- Carries a foam mat and the air filter on top of it into a robot's air chamber, so that both are changed in one pull from behind.
- Mat: 198 x 250 x 5 mm, soft, tears if it is dragged. Filter: 198 x 250 x 40 mm, 0.38 kg, with its own pull loop.
- Chamber, from its floor: 202 mm wide, 254 mm from front wall to closed door, with holding lips 47.5 mm up.
- Air comes up through a 176 x 226 mm opening in the middle of the floor; block as little of it as possible.
- Sealing tape runs round the filter, from 10 mm above its underside, and must touch the chamber's walls.
- 60 a year. Dusty air, bare hands at each change.

Height is scarce: mat and filter take 45 of the 47.5 mm under the lips. A floor of 1 mm leaves 1.5 mm for sliding, so I choose 1 mm 5052 sheet, laser cut and bent up on four sides.

Inside, the tray is 198.6 x 250.6 mm, 0.3 mm round the filter. Outside it is 200.6 x 252.6 mm, which leaves 0.7 mm to each wall. The sides are 13 mm high. They hold the mat and the filter's lowest 7 mm, and stop 3 mm under the sealing tape, so the tape reaches the walls. The corners stay open, as nothing has to be tight there.

Over the intake the floor is a grid of 4 x 5 windows, each 41 x 42.2 mm, with 3 mm bars. That leaves about 87% of the opening free, yet carries the mat everywhere, so only metal slides on the chamber's floor. The windows' corners are rounded by 3 mm.

Bare hands change the tray, and plain laser-cut sheet can cut them: every cut edge would be sharp, and the four sides would end in eight square upper corners. So all cut edges are broken by 0.3 mm on both faces of the sheet, which leaves 0.4 mm flat between, and those eight corners are rounded by 3 mm. At the open corners the floor's four notches are rounded by 0.5 mm, so that the break runs on all the way round.

The part in build123d (millimetres):

```python
"""Filter tray. Carries the mat on a grid, and the filter on the mat, so that neither slides on the chamber's floor."""

from build123d import *

FILTER = (198, 250, 40)
INTAKE = (176, 226)
FILTER_TRAY_T = 1
FILTER_TRAY_HIGH = 13
FILTER_PLAY = 0.3
GRID = (4, 5)
GRID_BAR = 3
SIDE_R = 3  # upper corners of the sides
NOTCH_R = 0.5  # in the floor's open corners
EDGE_BREAK = 0.3  # on all cut edges, for bare hands


def corners_at(sketch, points):
    return [sketch.vertices().sort_by_distance((*p, 0))[0] for p in points]


def bent(path, t):
    """The section of a strip that lies to the left of path, with bends of one thickness' inside radius."""
    points = [Vector(p) for p in path]
    ways = [(b - a).normalized() for a, b in zip(points, points[1:])]
    lefts = [Vector(-w.Y, w.X) for w in ways]
    mitres = [lefts[0], *((a + b) / (1 + a.dot(b)) for a, b in zip(lefts, lefts[1:])), lefts[-1]]
    others = [p + m * t for p, m in zip(points, mitres)]
    with BuildSketch() as section:
        Polygon(*[(p.X, p.Y) for p in points + others[::-1]], align=None)
        for k in range(1, len(points) - 1):
            inside, outside = (others[k], points[k]) if ways[k - 1].cross(ways[k]).Z > 0 else (points[k], others[k])
            fillet(corners_at(section, [(outside.X, outside.Y)]), 2 * t)
            fillet(corners_at(section, [(inside.X, inside.Y)]), t)
    return section.sketch


def creases(part):
    """The edges at which two faces meet at an angle."""
    faces = {}
    for face in part.faces():
        for edge in face.edges():
            faces.setdefault(edge, []).append(face)
    return [e for e, f in faces.items() if len(f) == 2 and e.length > 0.01 and f[0].normal_at(e @ 0.5).dot(f[1].normal_at(e @ 0.5)) < 0.95]


t, high, (across, along) = FILTER_TRAY_T, FILTER_TRAY_HIGH, GRID
x, y = (size / 2 + FILTER_PLAY + t for size in FILTER[:2])
with BuildPart() as part:
    extrude(Plane.XZ * bent([(-x, high), (-x, 0), (x, 0), (x, high)], t), amount=y - 3 * t, both=True)
    extrude(Plane.YZ * bent([(-y, high), (-y, 0), (y, 0), (y, high)], t), amount=x - 3 * t, both=True)
    fillet(part.edges().group_by(Axis.Z)[-1].sort_by(SortBy.LENGTH)[:8], SIDE_R)
    fillet(part.edges().filter_by(Axis.Z).sort_by(SortBy.LENGTH)[:4], NOTCH_R)
    with BuildSketch():
        with GridLocations(INTAKE[0] / across, INTAKE[1] / along, across, along):
            RectangleRounded(INTAKE[0] / across - GRID_BAR, INTAKE[1] / along - GRID_BAR, 3)
    extrude(amount=t, mode=Mode.SUBTRACT)
    chamfer(creases(part.part), EDGE_BREAK)

result = part.part
```
